- Keeps the inner rings of two ball bearings apart on a drone motor's shaft, and turns with them.
- Bearings: 6001, inner rings 12 mm bore and 17.1 mm outside. Their facing sides are 13 mm apart.
- The shaft between them is 11.98 mm in diameter.
- An M5 screw in the shaft's end clamps rings and spacer against a shoulder, with about 3 kN.
- The outer rings are held in an aluminium housing that warms up with the motor. Their seals don't turn and must not be touched.
- 2,620 rpm at most. 1,200 a year.

All the clamping force passes through this ring, so its length and the squareness of its ends matter: 13 mm, faced in one turning set-up with the bore.

The 12.2 mm bore slides over the shaft with 0.11 mm all round. The outside is 15 mm, about 1 mm inside the edge of the inner rings, so it bears on them only and stays off the seals. The section is π/4 x (15² - 12.2²) = 60 mm², and 3 kN gives 50 N/mm², well within 6061-T6.

Aluminium also grows with heat at the housing's rate. A steel spacer would lag behind slightly and add axial load to the bearings as the motor warms. It is tumbled to remove burrs and left uncoated.

CAD program (build123d, mm):

```python
"""Bearing spacer."""

from build123d import *

BEARING_W = 8
BEARING_Z = (6.5, 27.5)


def circles(d, *centres):
    with BuildSketch() as s:
        with Locations(*(centres or [(0, 0)])):
            Circle(d / 2)
    return s.sketch


def pad(plane, sketch, start, end, mode=Mode.ADD):
    return extrude(plane.offset(start) * sketch, end - start, dir=plane.z_dir, mode=mode)


def pad_z(sketch, start, end, mode=Mode.ADD):
    return pad(Plane.XY, sketch, start, end, mode)


def make_plate(sketch, thickness):
    with BuildPart() as p:
        pad_z(sketch, 0, thickness)
    return p.part


SPACER_D, SPACER_BORE, SPACER_L = 15, 12.2, BEARING_Z[1] - BEARING_Z[0] - BEARING_W
d = SPACER_D
bore = SPACER_BORE
height = SPACER_L

result = make_plate(circles(d) - circles(bore), height)
```
